A C cell sits in a toy's leg behind an opening 28.2 mm wide and 53 mm high. Design the door for it.

Datum: the hinge pin's axis, which runs across the leg, 2.0 mm out from its flat side. The pin is 1.5 mm thick and is held by two ears with 16.2 mm between them. The opening runs from 4 to 57 mm below the datum. Four metal tabs, 0.3 mm thick, lie on the leg beside it and reach 15.5 mm from the centre line. The leg's side is flat to 16 mm from the centre line, and falls away by less than 0.05 mm over the next 0.6 mm.

A turn button pivots 64 mm below the datum. Its nose passes over the door at 1.2 mm above the leg and reaches up to 55 mm below the datum. A pip, 1.8 mm across and 0.3 mm high, under the nose at 56.7 mm, should click into something.

The door must open by at least 90°. Children press on it and pull at it. 100,000 a year.

One stamped piece can be door, rim and hinge eye. I make it of 0.4 mm DC01, since this flat plate gets handled, and lacquer it.

The plate is 33.2 × 56.5 mm, from 2.5 to 59 mm below the pin, so it covers the opening on all sides. Both long edges are turned down to the leg. They stiffen the plate and carry it with its face 1.2 mm out, right under the button's nose. Their inner faces are 16.2 mm from the centre line, 0.7 mm clear of the four tabs.

At the top a tongue 15.6 mm wide is curled through 280° round the pin, with a 1.6 mm bore. It has 0.6 mm of side play between the ears.

That play sets the plate's width. The door can shift 0.3 mm to either side, and the 0.1 mm of play in the bore lets it swing another 0.1 / 15.6 × 55 = 0.35 mm at the lower tabs, 0.65 mm in all. The turned-down edges of a 32 mm plate would clear the tabs by only 0.1 mm, so an edge could land on a tab and hold the door 0.3 mm too high for the button. At 33.2 mm they pass outside the tabs even when the door hangs fully to one side. With the door in the middle they stand 16.2 to 16.6 mm from the centre line, where the leg has fallen away by less than 0.05 mm, so the face stays at the button's height.

A 1.9 mm hole at 56.7 mm catches the pip, so the button stays shut until it is turned by hand.

CAD program (CadQuery, mm):

```python
"""Hatch."""

import math
import cadquery as cq

END_PLAY = 0.1
HATCH_W, HATCH_TOP, HATCH_END, HATCH_PROUD, HATCH_CURL, HATCH_T = 33.2, -39, -95.5, 1.2, 280, 0.4  # wide enough to clear the tabs with all the hinge's play; the sheet is 0.4 thick, as the hatch is handled
HINGE_Z = -36.5
HINGE_PIN = 1.5
HINGE_W = 17
HINGE_T = 0.4
LATCH_Z = -100.5
PIP_AT = 7.3
PIP_D = 1.8
HINGE_OUT = HATCH_PROUD + HINGE_PIN / 2 + 0.05

# Origin 1.2 from the hinge pin's axis toward the leg, in the plane of the hatch's underside; x runs across the leg, y up, z outward.
top, end, curl_r = HATCH_TOP - HINGE_Z, HATCH_END - HINGE_Z, HINGE_OUT - HATCH_PROUD
radius = HATCH_T / 2
root, curl_w = HATCH_W / 2 - HATCH_T - radius, HINGE_W - 2 * HINGE_T - 0.6
side = HATCH_W / 2
foot = HATCH_T - HATCH_PROUD
tip = 0.5


def on_curl(r, angle, along=0):
    """The (y, z) of a point at radius r of the curl, moved along its tangent."""
    a = math.radians(angle)
    return (
        r * math.sin(a) + along * math.cos(a),
        HATCH_T + curl_r - r * math.cos(a) + along * math.sin(a),
    )


# the sheet with its two edges bent down
sheet = (
    cq.Workplane("XZ", origin=(0, top, 0))
    .moveTo(-side, foot)
    .lineTo(-side, -radius)
    .tangentArcPoint((-root, HATCH_T), relative=False)
    .lineTo(root, HATCH_T)
    .tangentArcPoint((side, -radius), relative=False)
    .lineTo(side, foot)
    .lineTo(side - HATCH_T, foot)
    .lineTo(side - HATCH_T, -radius)
    .tangentArcPoint((root, 0), relative=False)
    .lineTo(-root, 0)
    .tangentArcPoint((-side + HATCH_T, -radius), relative=False)
    .lineTo(-side + HATCH_T, foot)
    .close()
    .extrude(top - end)
    .edges("|X and <Z")
    .fillet(0.3)
)

# the tongue that curls round the hinge pin
outer = curl_r + HATCH_T
tip_y, tip_z = on_curl(curl_r + HATCH_T / 2, HATCH_CURL, tip)
curl = (
    cq.Workplane("YZ")
    .moveTo(top, 0)
    .lineTo(0, 0)
    .threePointArc(on_curl(outer, HATCH_CURL / 2), on_curl(outer, HATCH_CURL))
    .lineTo(*on_curl(outer, HATCH_CURL, tip))
    .lineTo(*on_curl(curl_r, HATCH_CURL, tip))
    .lineTo(*on_curl(curl_r, HATCH_CURL))
    .threePointArc(on_curl(curl_r, HATCH_CURL / 2), (0, HATCH_T))
    .lineTo(top, HATCH_T)
    .close()
    .extrude(curl_w / 2, both=True)
    .edges(
        cq.selectors.BoxSelector(
            (-curl_w, tip_y - 0.05, tip_z - 0.05),
            (curl_w, tip_y + 0.05, tip_z + 0.05),
        )
    )
    .fillet(0.05)
)

# the hole for the latch's pip
pip = (
    cq.Workplane("XY", origin=(0, LATCH_Z + PIP_AT - HINGE_Z, 0))
    .circle((PIP_D + END_PLAY) / 2)
    .extrude(HATCH_T)
)

result = sheet.union(curl).cut(pip)
```
